Please design the sliding half of a telescopic back tube for a body-worn arm support. Heights are from the lock pin's axis, at the middle setting.

It slides in a tube of 22.6 mm bore, through a guide ring of 21.4 mm bore whose lower edge is at -14. It moves 90 mm up and down in 30 mm steps. A 5 mm lock pin enters from the front. A fixed key, 4.8 wide and 10 high, enters from the wearer's left at +0.5; it guides the slide and must stop it 1.5 mm past either end setting. Two M4 screws cross the outer tube fore and aft at +194 and +226.

Below, a foot socket of 21.1 mm bore takes the end from -112 to its floor at -142, with two 3 mm rivets from behind at -121 and -131. On top sits a slit guide plug, 18.4 mm in the bore, held by a 3 mm pin from each side, 5 mm below the tube's top.

Worst bending is 20 N m at the guide ring, at the longest setting. 100 a year.

A 21 mm tube with a 1.2 mm wall suits the guide ring and socket. At the guide ring, with a lock hole and the key's slot in the section, 20 N m gives about 77 MPa, so drawn 7075 tube has ample reserve. It is sawn to 283 mm. That leaves 65 mm between the tube's top and the guide ring's lower edge at the longest setting.

- Seven 5.2 mm holes at 30 mm pitch run down the front wall for the lock pin.
- A slot 4.96 mm wide and 193 mm long in the left wall takes the key and ends the travel at 91.5 mm each way.
- At the shortest setting the top rises past both M4 screws. It is therefore forked fore and aft, 4.8 mm wide and 40.5 mm deep. That misses one need: the fork's floor meets the lower screw at 91.5 mm up, just as the key meets the end of its slot, so the screw may take the stop in the key's place. The fork must be 41.5 mm deep, and the guide plug's slit 1 mm deeper with it; 6.9 mm of wall then remains above the top lock hole.
- The fork leaves two open halves. A hole of 2.98 mm in each takes a pressed pin that ties it to the guide plug.

All cuts are straight through a wall, so the tube can be milled in V-blocks.

The part in OpenSCAD (millimetres):

```openscad
// Lower spine, at its middle setting. Heights here count from 373 mm above the lock pin's axis (LOCK_Z); +y is the wearer's front, +x the wearer's right.

$fn = 96;

SLIDER_D = 21;
SLIDER_WALL = 1.2;
SLIDER_TOP = -232;
SLIDER_END = -515;
SADDLE_Z = -163;
SADDLE_PITCH = 32;
SADDLE_SCREW = 4;
SPINE_HOLES = [for (k = [3, 1, -1, -3]) SADDLE_Z + k * SADDLE_PITCH / 2];  // in the outer tube, from the top; the two M4 screws are in the middle ones
LOCK_Z = -373;
LOCK_PITCH = 30;
LOCK_HOLES = 7;
LOCK_D = 5;
SPINE_STOP = LOCK_PITCH * (LOCK_HOLES - 1) / 2 + 1.5;
FORK_W = 4.8;
FORK_DEPTH = SLIDER_TOP + SPINE_STOP - SPINE_HOLES[2] + SADDLE_SCREW / 2;  // the fork passes both M4 screws; its floor meets the lower one at 91.5 mm up, just as the key meets the end of its slot
KEY_Z = -372.5;
KEY_W = 4.8;
KEY_L = 10;
PLUG_PIN_D = 3;
PLUG_PIN_Z = -5;
FOOT_RIVETS = [-494, -504];
PRESS = 0.02;  // the seat of a pressed pin or bearing is so much under its size
eps = 0.01;

// An upright slot, by its overall length and width.
module slot(length, width) {
    hull()
        for (k = [-1, 1])
            translate([0, k * (length - width) / 2])
                circle(d = width);
}

module ring(inside, outside, low, high) {
    translate([0, 0, low])
        difference() {
            cylinder(d = outside, h = high - low);
            translate([0, 0, -eps])
                cylinder(d = inside, h = high - low + 2 * eps);
        }
}

module keyway(travel = 0, grow = 0) {
    translate([0, KEY_Z])
        slot(KEY_L + 2 * (travel + grow), KEY_W + 2 * grow);
}

difference() {
    ring(SLIDER_D - 2 * SLIDER_WALL, SLIDER_D, SLIDER_END, SLIDER_TOP);

    // the lock's holes
    for (k = [0 : LOCK_HOLES - 1])
        translate([0, 0, LOCK_Z + (k - (LOCK_HOLES - 1) / 2) * LOCK_PITCH])
            rotate([-90, 0, 0])
                cylinder(r = LOCK_D / 2 + 0.1, h = SLIDER_D);

    // the key's slot
    translate([-SLIDER_D, 0, 0])
        rotate([90, 0, 90])
            linear_extrude(SLIDER_D)
                keyway(SPINE_STOP - 0.08, 0.08);

    // the fork
    translate([0, SLIDER_D, SLIDER_TOP])
        rotate([90, 0, 0])
            linear_extrude(2 * SLIDER_D)
                slot(2 * FORK_DEPTH, FORK_W);

    // the foot's rivets
    for (z = FOOT_RIVETS)
        translate([0, 0, z])
            rotate([90, 0, 0])
                cylinder(d = 3.1, h = SLIDER_D);

    // the plug's pin
    translate([-SLIDER_D, 0, SLIDER_TOP + PLUG_PIN_Z])
        rotate([0, 90, 0])
            cylinder(d = PLUG_PIN_D - PRESS, h = 2 * SLIDER_D);
}
```
